- Job: carry the wound stator core of an inductive angle sensor at a set height above a steel shield, without leading magnetic flux between them. The core's lower face must lie 2.3 mm above the shield.
- Cavity round it: 92 mm across. The core has the same diameter and centres itself there.
- Winding former: a ring under the core, up to 80.2 mm across, hangs 1.95 mm below the core's face. A neck 4.4 mm wide runs outward from it at −20°, past the cavity's wall.
- Clamping: six M2.5 screws pass through at 43 mm radius, at 30°, 90° and so on, about 1 kN each. A 2 mm pin that locates the core passes at the same radius, at 190°.
- Angles count from the x axis. 2,000 a year.

The ring must be stiff under the screws and non-magnetic, so it is aluminium 6061-T6, turned from tube. Turning also gives two parallel faces 2.3 mm apart, the one size that matters. The winding former then hangs 0.35 mm clear of the shield.

The bore of 80.6 mm passes round the former with 0.2 mm to spare. The outside, 91.8 mm, is just loose in the cavity, since the core centres itself.

A gap 37 mm wide, symmetrical about the x axis, lets the winding's neck out. At the ring's outer edge the neck reaches 17.8 mm from that axis and the gap 18.5 mm. The screw holes at ±30° keep 1.5 mm of metal beside it, so all six screws still clamp on the ring. Their holes are 2.9 mm; the pin's is 2.4 mm, so the ring doesn't disturb the pin.

The model, in build123d:

```python
"""Resolver seat ring."""

from math import cos, radians, sin
from build123d import *

CLEARANCE = {2.5: 2.9, 3: 3.4, 4: 4.5}  # ISO 273 medium
DOWEL_ROOM = 0.2  # room all round the pin, which only passes through the ring
RESOLVER_PCD = 86
RESOLVER_SCREWS = 6
RESOLVER_SCREW_ANGLE = 30
RESOLVER_DOWEL_D = 2
RESOLVER_DOWEL_ANGLE = 190
SEAT_RING_H = 2.3
SPACER_D = 91.8
SPACER_BORE = 80.6
SPACER_EDGE, SPACER_GAP = 0.3, 37  # chamfer on the ring's edges; width of the gap that lets the winding former's neck out


def polar(r, angle, *z):
    return (r * cos(radians(angle)), r * sin(radians(angle)), *z)


def bolt_circle(pcd, count, start=0):
    return [polar(pcd / 2, start + k * 360 / count) for k in range(count)]


def outline(points, plane=Plane.XY):
    """A polygon; a third number at a point rounds that corner."""
    clockwise = sum(a[0] * b[1] - a[1] * b[0] for a, b in zip(points, points[1:] + points[:1])) < 0
    with BuildSketch(plane) as sketch:
        Polygon(*[p[:2] for p in (points[::-1] if clockwise else points)], align=None)
        for p in points:
            if len(p) == 3:
                fillet(sketch.vertices().sort_by_distance((*p[:2], 0))[0], p[2])
    return sketch.sketch


def ring_section(bore, d, height, edge):
    a, b = bore / 2, d / 2
    return [(a + edge, 0), (b - edge, 0), (b, edge), (b, height - edge), (b - edge, height), (a + edge, height), (a, height - edge), (a, edge)]


RESOLVER_DOWEL = polar(RESOLVER_PCD / 2, RESOLVER_DOWEL_ANGLE)
RESOLVER_HOLES = bolt_circle(RESOLVER_PCD, RESOLVER_SCREWS, RESOLVER_SCREW_ANGLE)
STATOR_RING_HOLES = {CLEARANCE[2.5]: RESOLVER_HOLES, RESOLVER_DOWEL_D + 2 * DOWEL_ROOM: [RESOLVER_DOWEL]}
SEAT_RING = (SPACER_BORE, SPACER_D, SEAT_RING_H, STATOR_RING_HOLES, SPACER_GAP)


def spacer(bore, d, height, holes, gap):
    with BuildPart() as ring:
        revolve(outline(ring_section(bore, d, height, SPACER_EDGE), Plane.XZ), Axis.Z)
        for size, points in holes.items():
            with Locations(points):
                Hole(size / 2)
        if gap:
            Box(d, gap, height, align=(Align.MIN, Align.CENTER, Align.MIN), mode=Mode.SUBTRACT)
    return ring.part


result = spacer(*SEAT_RING)
```
